On each side of a cart's drive wheel, a spherical roller bearing 125 mm across and 31 mm wide has to be held under a flat steel pad, with the axle 95 mm below the pad and the floor 175 mm below the axle. The wheel pushes up with 21 kN per bearing, and at the drive's peak the gearbox side takes up to 32 kN; the pad has M20 threads 128 mm and dowel holes 88 mm to either side of the axle, for 12 mm dowels. Covers with 125 mm spigots up to 12.4 mm long close both faces, each with four M8 bolts on a 146 mm circle, and grease must reach the groove round the bearing's middle from below. The cart works in dusty shops, and 200 housings are needed a year.

The foot is on top, so the wheel's load presses it against the pad and the M20 bolts needn't carry it. Over the bearing's seat, 32 kN is only 8 MPa.

Width follows from the stack: 31 mm of bearing and two spigots of 12.4, with 0.2 mm of play, make 56 mm. The ring is 170 mm across. That leaves 22.5 mm of wall at the middle, enough for M8 threads 15 mm deep from both faces.

The foot is 320 mm wide and spot-faced to 30 mm under the bolts. Dowel holes go 18 mm deep. A spot face under the ring takes an M10 × 1 nipple, with a drilling to the bearing's groove.

Ductile iron, sand-cast, gives ring and foot in one piece without the waste of cutting them from a block. The parting runs through the middle with 1.5° of draft each way. Inner corners are rounded by 10 mm, and 3 mm is left on the foot for milling. The pattern needs as much on both faces and in the bore, which are drawn finished. Two 6.6 mm holes hold the casting on the mill.

The part in CadQuery (millimetres):

```python
"""Bearing housing, lying on its side: the axle runs along Z through the origin, and the pad is toward +Y."""

import cadquery as cq

CAST_FILLET = 10
BEARING_OD = 125
LEAD_IN = 1
HOUSING_OD, HOUSING_WIDE, HOUSING_HIGH, HOUSING_DRAFT = 170, 56, 95, 1.5
FOOT, FOOT_THICK, FOOT_BOLTS, FOOT_DOWELS, SPOT_FACE = 320, 30, 128, 88, 44
TOOLING_HOLES, TOOLING = [(-150, 80), (150, 80)], 6.6  # hold the casting on the mill
DOWEL = 12
DOWEL_SUNK = 18
NIPPLE_FACE, NIPPLE_SPOT, NIPPLE_THREAD = 82, 20, 8
COVER_CIRCLE = 146
COVER_THREAD = 15
COVER_DRILL = 20
CLEAR = {3: 3.2, 4: 4.5, 5: 5.5, 6: 6.6, 8: 9, 10: 11, 12: 13.5, 16: 17.5, 20: 22}


def housing_outline(stock=0):
    """Ring and foot at the parting, with the stock that is milled off the foot."""
    r, f = HOUSING_OD / 2, CAST_FILLET
    top, under = HOUSING_HIGH + stock, HOUSING_HIGH - FOOT_THICK - 3
    return (
        cq.Workplane("XY")
        .moveTo(-r, 0)
        .threePointArc((0, -r), (r, 0))
        .lineTo(r, under - f)
        .tangentArcPoint((f, f))
        .lineTo(FOOT / 2 - f, under)
        .tangentArcPoint((f, f))
        .lineTo(FOOT / 2, top)
        .lineTo(-FOOT / 2, top)
        .lineTo(-FOOT / 2, under + f)
        .tangentArcPoint((f, -f))
        .lineTo(-r - f, under)
        .tangentArcPoint((f, -f))
        .close()
    )


housing = housing_outline(stock=3).extrude(HOUSING_WIDE / 2, both=True, taper=HOUSING_DRAFT)
housing = housing.cut(cq.Workplane("ZX", origin=(0, HOUSING_HIGH, 0)).rect(2 * HOUSING_WIDE, 2 * FOOT).extrude(10))

front = cq.Workplane("XY", origin=(0, 0, HOUSING_WIDE / 2))
housing = housing.copyWorkplane(front).pushPoints([(0, 0)]).hole(BEARING_OD)
housing = (
    housing.edges("%CIRCLE")
    .filter(lambda e: abs(e.radius() - BEARING_OD / 2) < 0.01)
    .chamfer(LEAD_IN)
)

for side in ("XY", "YX"):
    housing = (
        housing.copyWorkplane(cq.Workplane(side).workplane(offset=HOUSING_WIDE / 2))
        .polarArray(COVER_CIRCLE / 2, 45, 360, 4)
        .cboreHole(6.8, 8, COVER_THREAD, COVER_DRILL)  # M8
    )

housing = (
    housing.copyWorkplane(cq.Workplane("XZ", origin=(0, HOUSING_HIGH - 2 * FOOT_THICK, 0)))
    .pushPoints([(-FOOT_BOLTS, 0), (FOOT_BOLTS, 0)])
    .cboreHole(CLEAR[20], SPOT_FACE, FOOT_THICK, 2 * FOOT_THICK)
)
housing = (
    housing.copyWorkplane(cq.Workplane("ZX", origin=(0, HOUSING_HIGH, 0)))
    .pushPoints([(0, -FOOT_DOWELS), (0, FOOT_DOWELS)])
    .hole(DOWEL, DOWEL_SUNK)
)

nipple = cq.Workplane("XZ", origin=(0, -NIPPLE_FACE, 0))
housing = housing.cut(nipple.circle(NIPPLE_SPOT / 2).extrude(NIPPLE_THREAD))
housing = (
    housing.copyWorkplane(nipple)
    .pushPoints([(0, 0)])
    .cboreHole(9, 10, NIPPLE_THREAD, NIPPLE_FACE)  # M10 x 1, into the bearing's grease groove
)

housing = housing.copyWorkplane(front).pushPoints(TOOLING_HOLES).hole(TOOLING)

result = housing
```
